Fitters set the end position of a swivel drive with this part, and a piston strikes it at the end of each swing. Distances are from the body's front face.

- Body thread: M6 × 0.5, 6.5 mm long, open to the pressure chamber behind it (8 bar).
- The piston must stop 7.6 mm inside. Adjustment: 7.3 mm further in, 0.7 mm out.
- Outside, a sealing washer 1.3 mm thick and a nut 3.8 mm high lock the part at any setting.
- It holds a replaceable rubber buffer with a 3.3 mm stem and a 4.5 mm foot, 19.2 mm long when fitted. The buffer stands 2.7 mm proud and is pressed flush before the piston stops on metal.
- Blow up to 800 N.
- Turned with a 3 mm hexagon key from the front.
- 6,000 a year.

The buffer needs 19.2 - 2.7 = 16.5 mm of depth, so the screw is a tube over most of its length. The bore is 4 mm: it grips the 4.5 mm foot and leaves the 3.3 mm stem room to swell.

The rim left around it is the metal stop, 5.4 mm outside and 4.4 mm inside after the chamfers. An 800 N blow gives 104 MPa there. Stainless 420 takes that with a wide margin, unhardened.

The length is 24.8 mm, of which 17.2 mm stands outside. With washer and nut on and the screw fully in, 4.8 mm still shows. The key socket, 3.05 mm across flats and 3.5 mm deep, is broached over a drilled hole. Between that hole and the buffer's bore 2.75 mm of solid steel keeps the air in. The screw is turned and threaded against the tailstock before boring.

The part in CadQuery (millimetres):

```python
"""Stop screw. The tip stands on z = 0 and the key socket is on top."""

from math import cos, radians, tan
import cadquery as cq

EDGE, LEAD = 0.2, 0.3  # broken edges and lead-in chamfers
STOP_D = 6
STOP_LEN = 24.8
SOCKET_AF, SOCKET_SINK = 3.05, 3.3  # for a 3 mm hexagon key
SOCKET_DEPTH, SOCKET_DRILL, SOCKET_DRILL_DEPTH = 3.5, 3, 5
CUSHION_BORE, CUSHION_DEPTH = 4, 16.5

sink_depth = (SOCKET_SINK - SOCKET_DRILL) / 2 / tan(radians(30))
point_depth = SOCKET_DRILL / 2 * tan(radians(20))

socket_drilling = (
    cq.Workplane("XZ", origin=(0, 0, STOP_LEN))
    .polyline(
        [
            (0, 0),
            (SOCKET_SINK / 2, 0),
            (SOCKET_DRILL / 2, -sink_depth),
            (SOCKET_DRILL / 2, -SOCKET_DRILL_DEPTH),
            (0, -SOCKET_DRILL_DEPTH - point_depth),
        ]
    )
    .close()
    .revolve(360, (0, 0, 0), (0, 1, 0))
)

socket = (
    cq.Workplane("XY", origin=(0, 0, STOP_LEN))
    .polygon(6, SOCKET_AF / cos(radians(30)))
    .extrude(-SOCKET_DEPTH)
)

screw = (
    cq.Workplane("XY")
    .circle(STOP_D / 2)
    .extrude(STOP_LEN)
    .edges("%CIRCLE")
    .chamfer(LEAD)
    .faces("<Z")
    .workplane()
    .cskHole(CUSHION_BORE, CUSHION_BORE + 2 * EDGE, 90, depth=CUSHION_DEPTH)
    .cut(socket_drilling)
    .cut(socket)
)

result = screw
```
